On each side of a walk-behind lifter's chassis, a member must join the rear end of a side rail to the foot of the mast. Measured from the front axle and the machine's midplane, the rail is a 60 × 120 × 4 mm tube on edge, centred 130 mm out and 200 mm above the floor, and its axis ends 700 mm back where its end can be mitred to suit; the mast's flat flank stands 50 mm out, leans back 16°, is 135 mm long between its rounded edges at that height and is centred 789 mm back. The two members together pass about 2 kN m of bending and 12 kN of vertical force in the worst lift, a floor plate lies under them level with the rails' underside, and 300 are needed a year for indoor use.

The load has to turn inward by 80 mm without a step in height. I continue the rail's own section, 60 × 120 × 4 mm in S355, so the walls meet all round the joint and the floor plate lies flat beneath.

At 45° the centre line is 80 / sin 45° = 113 mm long and lands 780 mm back, near the middle of the mast's flank. The rail end is mitred at half the angle, 22.5°. The mast end is cut at 45° and covers 60 × 1.41 = 85 mm of the 135 available; at the top, where the mast leans away, its front edge just stays on the flat.

Each brace takes half the load, 1 kN m and 6 kN. At 45° the moment splits into 0.71 kN m of bending and 0.71 kN m of twist, and the force adds 6 kN × 0.113 m = 0.68 kN m of bending at the mast. There 1.39 kN m over 40 cm³ gives about 35 MPa. The twist adds 0.71 kN m / (2 × 56 × 116 × 4 mm³) = 14 MPa of shear and the force 6 kN / (2 × 120 × 4 mm²) = 6 MPa. Together they come to √(35² + 3 × 20²) = 49 MPa, against a yield strength of 355 MPa. The piece needs two saw cuts and no drilling. Its section is symmetrical, so the same piece turned over serves the other side.

CAD program (CadQuery, mm):

```python
"""Brace for the right side, before it is turned 45° inward: z is up, the origin is the point where the rail's axis ends, and the mast end lies toward -y."""

import math
import cadquery as cq

RAIL, MAST = (60, 120, 4), (100, 150, 5)
RAIL_X = 130
BRACE_ANGLE = 45
BRACE_LENGTH = (RAIL_X - MAST[0] / 2) / math.sin(math.radians(BRACE_ANGLE))


def tan(angle):
    return math.tan(math.radians(angle))


def bar(width, height, radius):
    """Solid bar along y with rounded corners, longer than the brace at both ends."""
    return (
        cq.Workplane("XZ", origin=(0, RAIL[0], 0))
        .rect(width, height)
        .extrude(BRACE_LENGTH + 2 * RAIL[0])
        .edges("|Y")
        .fillet(radius)
    )


def hollow_section(width, height, wall):
    """EN 10219 hollow section, with corners of twice the wall."""
    return bar(width, height, 2 * wall).cut(
        bar(width - 2 * wall, height - 2 * wall, wall)
    )


# The mitred ends, seen from above; the outline is wider than the tube
x = RAIL[0]
rail_end = x * tan(BRACE_ANGLE / 2)
mast_end = x * tan(90 - BRACE_ANGLE)
mitres = (
    cq.Workplane("XY")
    .polyline(
        [
            (-x, -rail_end),
            (x, rail_end),
            (x, -BRACE_LENGTH - mast_end),
            (-x, -BRACE_LENGTH + mast_end),
        ]
    )
    .close()
    .extrude(RAIL[1], both=True)
)

tube = hollow_section(*RAIL).intersect(mitres)

result = tube
```
